Lower half of the case for a quadcopter's autopilot board. 5,000 a year, from a mould with one slide at most.

Datum: the middle of the case's underside, y toward the rear.
- The cover meets it 11 mm up, on an outline 49 x 80 mm with 3.5 mm corners. The cover's lip, 45.6 x 76.6 mm, reaches 1.2 mm down inside.
- The board, 43 x 74 mm, has its underside at 9.4 mm.
- At x ±17.5, y ±32 the cover's bosses, 4.4 mm thick, come down through the board to 6.4 mm. Tapping screws 2.2 x 9.5 mm enter them from below; heads are 4.2 mm across. The bosses' holes end at 14.85 mm.
- At the rear, servo plugs fill a field 25.4 mm wide, from 1.8 mm up to the board.
- On the -x side, at y 18, the board's USB tab is 10 mm wide and nearly reaches the outside.
- Adhesive pads hold the underside, which must stay flat.

The case is light and carries little, so a 1.5 mm ABS shell is enough. It moulds cleanly and takes a neat seam.

Four hollow posts do most of the work. Their tops carry the board at 9.4 mm. Inside, a 1.2 mm seat at 4.8 mm takes the screw's head, so it stays well above the underside and clear of the pads. From there a 9.5 mm screw reaches 14.3 mm, just short of the end of the boss's hole. The last 1.8 mm is its point, so the full thread bites along 6 mm, from 6.4 to 12.5 mm, which is ample for a 2.2 mm screw. Above the seat the post opens to 4.8 mm and locates the boss.

The rear wall has a notch 26.2 mm wide for the servo plugs, and the side wall one 11 mm wide for the USB tab. Both are open at the seam and their sides lean 3°, so the two mould halves shut against each other there and no slide is needed. The walls have 1° of draft down from the seam.

The model, in build123d:

```python
"""Autopilot tray."""

import functools
import math
from build123d import *

PLATE = 1.6
DRAFT = 1
CASE_W = 49
CASE_L = 80
CASE_R = 3.5
CASE_WALL = 1.5
CASE_SEAM = 11
PILOT_BOARD_Z = CASE_SEAM - PLATE
CASE_SCREWS = [(x, y) for x in (-17.5, 17.5) for y in (-32, 32)]
CASE_SCREW_Z = 4.8
SCREW_CLEAR = 2.4
HEAD_CLEAR = 4.6
BOARD_HOLE = 4.8
SEAT_T = 1.2
PIN_PITCH = 2.54
COLUMNS = 10
USB_Y = 18
USB_SLOT = (11, 3.2)
SERVO_OPENING, SHUT_OFF = COLUMNS * PIN_PITCH + 0.8, 3  # the sides of the case's notches lean, where the mould's halves shut on each other


def revolved(*profile):
    with BuildPart() as body:
        with BuildSketch(Plane.XZ):
            Polygon(*profile, align=None)
        revolve(axis=Axis.Z)
    return body.part


def screw_post(z_floor, z_seat, z_top):
    """A hollow post that takes a tapping screw's head; returns the post and its hole."""
    post = revolved((0, z_floor), (HEAD_CLEAR / 2 + 1.4, z_floor), (HEAD_CLEAR / 2 + 1.15, z_top), (0, z_top))
    hole = revolved((0, -1), (HEAD_CLEAR / 2 + 0.16, -1), (HEAD_CLEAR / 2, z_seat), (SCREW_CLEAR / 2, z_seat), (SCREW_CLEAR / 2, z_seat + SEAT_T),
                    (BOARD_HOLE / 2, z_seat + SEAT_T), (BOARD_HOLE / 2 + 0.1, z_top), (0, z_top))
    return post, hole


def case_notch(plane, width, floor, mouth):
    """The room of a notch in the case's wall, from the plane outward; it widens from its floor to its mouth."""
    wide = width / 2 + abs(mouth - floor) * math.tan(math.radians(SHUT_OFF))
    with BuildPart() as notch:
        with BuildSketch(plane):
            Polygon((-width / 2, floor), (width / 2, floor), (wide, mouth), (-wide, mouth), align=None)
        extrude(amount=CASE_L / 2, dir=plane.z_dir)
    return notch.part


USB_WALL = Plane((CASE_R - CASE_W / 2, USB_Y, 0), (0, -1, 0), (-1, 0, 0))
SERVO_WALL = Plane((0, CASE_L / 2 - CASE_R, 0), (-1, 0, 0), (0, 1, 0))


def tray_notches():  # for the servo plugs and the board's USB tab
    return [case_notch(SERVO_WALL, SERVO_OPENING, CASE_WALL, CASE_SEAM + 1), case_notch(USB_WALL, USB_SLOT[0], PILOT_BOARD_Z - 0.3, CASE_SEAM + 1)]


@functools.cache
def make_case_tray():
    post, hole = screw_post(1, CASE_SCREW_Z, PILOT_BOARD_Z)
    notches = tray_notches()
    with BuildPart() as tray:
        with BuildSketch(Plane.XY.offset(CASE_SEAM)):
            RectangleRounded(CASE_W, CASE_L, CASE_R)
        extrude(amount=CASE_SEAM, dir=(0, 0, -1), taper=DRAFT)
        fillet(tray.edges().group_by(Axis.Z)[0], 1.2)
        with BuildSketch(Plane.XY.offset(CASE_SEAM)):
            RectangleRounded(CASE_W - 2 * CASE_WALL, CASE_L - 2 * CASE_WALL, CASE_R - CASE_WALL)
        extrude(amount=CASE_SEAM - CASE_WALL, dir=(0, 0, -1), taper=DRAFT, mode=Mode.SUBTRACT)
        fillet([e for e in tray.edges() if abs(e.center().Z - CASE_WALL) < 1e-3], 0.5)
        with Locations(*CASE_SCREWS):
            add(post)
            add(hole, mode=Mode.SUBTRACT)
        add(notches, mode=Mode.SUBTRACT)
    return tray.part


result = make_case_tray()
```
